- Joins the socket in which a tow cable's armour is anchored to the fork that pulls an underwater vehicle.
- Both neighbours enter it, one from each end, with the same spigot of 316 stainless steel: 32 mm from a 120 mm shoulder, the last 26 mm of it threaded M100 × 3, then a plain pilot 95.6 mm across and 23 mm long.
- Between the two pilots the cable's cores are spliced and led on without load. That takes a free space at least 60 mm long and 90 mm across.
- Pull along the axis: 20 kN, in a moving sea.
- Neither thread may work loose, yet both must come apart when the cable is ended anew.
- Seawater, flooded inside and out.
- One a year.

The two spigots take 55 mm each, and a 182 mm barrel leaves 72 mm between them for the splice. A bore of 97 mm runs through it, which clears the pilots and gives the cores their room.

The joint that is closed last takes 32 / 3, nearly eleven turns, with the cores already spliced. The lead that carries them on through the fork must be free to turn in it meanwhile, or the cores are wrung.

Outside it is 120 mm across, flush with both shoulders. Over the threads that leaves a 10 mm wall and 3,456 mm², so 20 kN gives only 6 MPa. The spigots set the size here; the load doesn't.

Each thread runs 38 mm deep, 6 mm more than the spigot's, so the shoulders always seat first. The mouths are chamfered to start the thread.

Two M10 holes are tapped through the wall, 47 mm from each end. Set screws in them press on the plain pilots, lock the joints and leave the threads unmarked. Threads of 316 gall on each other, so both spigots' threads are coated with an anti-seize paste for stainless steel in seawater each time they are screwed in. Then the barrel can be unscrewed and used again.

It is turned from hollow bar of 316, which saves boring out the middle, and passivated. The barrel has no weld.

CAD program (CadQuery, mm):

```python
"""Tow barrel. z runs along its axis from the pivot in the fork: the fork's end lies at 133, the socket's at 315."""

import cadquery as cq

LEAD_IN = 0.5
BARREL_D = 120
CONE_TO = 133
BARREL_TOP = 315
BARREL_THREAD = 100
BARREL_PITCH = 3
BARREL_SPIGOT = 32
PILOT_LENGTH = 23
LOCK_SCREW_D = 10
LOCK_SCREW_IN = 8

FORK_THREAD_END = CONE_TO + BARREL_SPIGOT
SOCKET_THREAD_END = BARREL_TOP - BARREL_SPIGOT
SPIGOT_TOP, SOCKET_FOOT = FORK_THREAD_END + PILOT_LENGTH, SOCKET_THREAD_END - PILOT_LENGTH
BARREL_BORE, BARREL_THREAD_DEPTH = BARREL_THREAD - BARREL_PITCH, BARREL_SPIGOT + 6

# the tube, threaded from both ends, with a lead-in on every end edge
barrel = (
    cq.Workplane("XY", origin=(0, 0, CONE_TO))
    .circle(BARREL_D / 2)
    .circle(BARREL_BORE / 2)
    .extrude(BARREL_TOP - CONE_TO)
    .faces("<Z").workplane()
    .circle(BARREL_THREAD / 2)
    .cutBlind(-BARREL_THREAD_DEPTH)
    .faces(">Z").workplane()
    .circle(BARREL_THREAD / 2)
    .cutBlind(-BARREL_THREAD_DEPTH)
    .faces("<Z or >Z").edges()
    .chamfer(LEAD_IN)
)

# lock screws, tapped through the +y wall
lock_screws = (
    cq.Workplane("XZ")
    .pushPoints([(0, SPIGOT_TOP - LOCK_SCREW_IN), (0, SOCKET_FOOT + LOCK_SCREW_IN)])
    .circle(LOCK_SCREW_D / 2)
    .extrude(-BARREL_D)
)

result = barrel.cut(lock_screws)
```
